A delivery robot's frame needs a bar across its underside that ties the two bottom rails together and holds the inner ends of the wheel mounts. Positions run from the bar's middle.

- The rails are 30 mm square slotted profile, 680 mm apart face to face, with an 8.2 mm slot at mid-height. The bar lies flush with them above and below, and there is 45 mm of room along the robot.
- Two 30 mm square struts stand on it at ±290 mm, each pressing down with up to 500 N. The M6 screw up into each strut has its head in the bar's top and is turned from below with a 4 mm key.
- Under each end hangs a wheel mount, on two vertical M6 bolts in 10 mm sleeves at 234 and 258 mm. Each pair pulls down with up to 1.8 kN.
- A tray screws on top at ±110 mm, and a cover sheet below at the middle, both with M6.
- It must come apart with hand tools.
- Eight a year.

The mounts' pull decides the section. With the bar resting on the rails, 1.8 kN acts 94 mm from each end and the strut's 500 N acts 50 mm from it: 169 + 25 = 194 N m. I take the heavy grade of 30 mm slotted profile in 6063-T6, with solid stems and corners. At the sleeve holes it keeps about 2,100 mm³, so the stress is about 92 MPa against a yield near 170.

It is sawn to 680 mm and drilled. A 12 mm hole, 23 mm deep and 33 mm from each end, takes a barrel nut for a screw from the rail's slot. The 13 mm core has room for a bush that helps carry the shear into that slot.

Four 10.1 mm holes pass the sleeves, so the bolts can't crush the hollow section. Two 5 mm holes at ±290 mm let the key through to the struts' screws. The tray's and the sheet's nuts slide in the slots and need no holes.

CAD program (build123d, mm):

```python
"""Crossmember, about its middle: it runs along Z, and Y is vertical on the robot."""

import math
from build123d import *

PROFILE, PROFILE_R, PROFILE_WALL = 30, 1.5, 1  # 3030 profile, slot 8
SLOT, SLOT_ROOM, CORE_D, STEM, INNER_WALL = 8.2, 16.5, 15, 3.6, 1
CORE_BORE = CORE_D - 2 * INNER_WALL
EDGE_BREAK = 0.2  # the ends that lie open to the hand are brushed after sawing
HALF = PROFILE / 2
CLEAR_X, CLEAR_Y = 680, 1040  # between the posts
BAY_H, CARGO_H = 200, 500  # between the rails
FRAME_Z = 200  # floor to the underside of the frame
LENGTH = CLEAR_Y + 2 * PROFILE
POST_H = BAY_H + CARGO_H + 3 * PROFILE
POST_Y = (CLEAR_Y + PROFILE) / 2
LOW_Z = FRAME_Z + HALF
MID_Z = LOW_Z + BAY_H + PROFILE
TOP_Z = MID_Z + CARGO_H + PROFILE
BULKHEAD_Y = 288  # middle of the drive mounts
STRUT_X = 290
BARREL_D, BARREL_L, BARREL_AT = 12, 23, 33  # barrel nut, and its distance from the bar's end
KEY_HOLE = 5
MOUNT_X = 375
CROSS_BOLTS = (117, 141)
SLEEVE_HOLE = 10.1
CROSS_BOLT_X = [side * (MOUNT_X - reach) for side in (-1, 1) for reach in CROSS_BOLTS]


def profile_section(heavy=False):
    """Four T-slots round a wide tube. The stems and corners are hollow, except in the heavy grade."""
    lip, side, web = HALF - PROFILE_WALL, SLOT_ROOM / 2, STEM / math.sqrt(2)
    void = lip - side - INNER_WALL
    with BuildSketch() as section:
        RectangleRounded(PROFILE, PROFILE, PROFILE_R)
        with PolarLocations(0, 4):
            Polygon((web, 0), (side + web, -side), (lip, -side), (lip, -SLOT / 2), (HALF, -SLOT / 2),
                    (HALF, SLOT / 2), (lip, SLOT / 2), (lip, side), (side + web, side), align=None, mode=Mode.SUBTRACT)
        if not heavy:
            with GridLocations(2 * lip - void, 2 * lip - void, 2, 2):
                RectangleRounded(void, void, PROFILE_R - PROFILE_WALL, mode=Mode.SUBTRACT)
            with PolarLocations(0, 2, 45, 180):
                Rectangle(PROFILE, STEM - 2 * INNER_WALL, mode=Mode.SUBTRACT)
        Circle(CORE_D / 2)
        Circle(CORE_BORE / 2, mode=Mode.SUBTRACT)
    return section.sketch


def profile_bar(length, barrels=True, across=(), through=(), sleeves=(), heavy=False, open_ends=False):
    """A length of profile along Z. The barrel holes enter its +X face; the key holes pass its core along X (across) or Y (through) at those places, the sleeves' holes along Y."""
    with BuildPart() as bar:
        extrude(profile_section(heavy), amount=length / 2, both=True)
        if open_ends:
            chamfer(bar.faces().filter_by(Plane.XY).edges(), EDGE_BREAK)
        if barrels:
            with Locations(*[Plane((HALF, 0, z), z_dir=(1, 0, 0)) for z in barrel_places(length)]):
                Hole(BARREL_D / 2, BARREL_L)
        if across or through:
            with Locations(*[Plane((0, 0, z), z_dir=(1, 0, 0)) for z in across], *[Plane((0, 0, z), z_dir=(0, 1, 0)) for z in through]):
                Hole(KEY_HOLE / 2)
        if sleeves:
            with Locations(*[Plane((0, 0, z), z_dir=(0, 1, 0)) for z in sleeves]):
                Hole(SLEEVE_HOLE / 2)
    return bar.part


def barrel_places(length):
    return [end * (length / 2 - BARREL_AT) for end in (-1, 1)]


POST_LEVELS = [z - FRAME_Z - POST_H / 2 for z in (LOW_Z, MID_Z, TOP_Z)]
BARS = {
    "Post": dict(length=POST_H, barrels=False, across=POST_LEVELS, through=POST_LEVELS, open_ends=True),
    "Bottom rail": dict(length=CLEAR_Y, across=(-BULKHEAD_Y, BULKHEAD_Y)),
    "Middle rail": dict(length=CLEAR_Y, across=(-BULKHEAD_Y, 0, BULKHEAD_Y)),
    "Top rail": dict(length=CLEAR_Y),
    "Cross rail": dict(length=CLEAR_X),
    "Lid rail": dict(length=LENGTH, barrels=False, across=(-POST_Y, 0, POST_Y), open_ends=True),
    "Bulkhead rail": dict(length=CLEAR_X, through=(-STRUT_X, STRUT_X)),
    "Crossmember": dict(length=CLEAR_X, through=(-STRUT_X, STRUT_X), sleeves=CROSS_BOLT_X, heavy=True),  # takes the wheels' overhang
    "Middle bearer": dict(length=CLEAR_X, heavy=True),  # has no struts, and takes a load that stands in the middle of the floor
    "Strut": dict(length=BAY_H),
}

result = profile_bar(**BARS['Crossmember'])
```
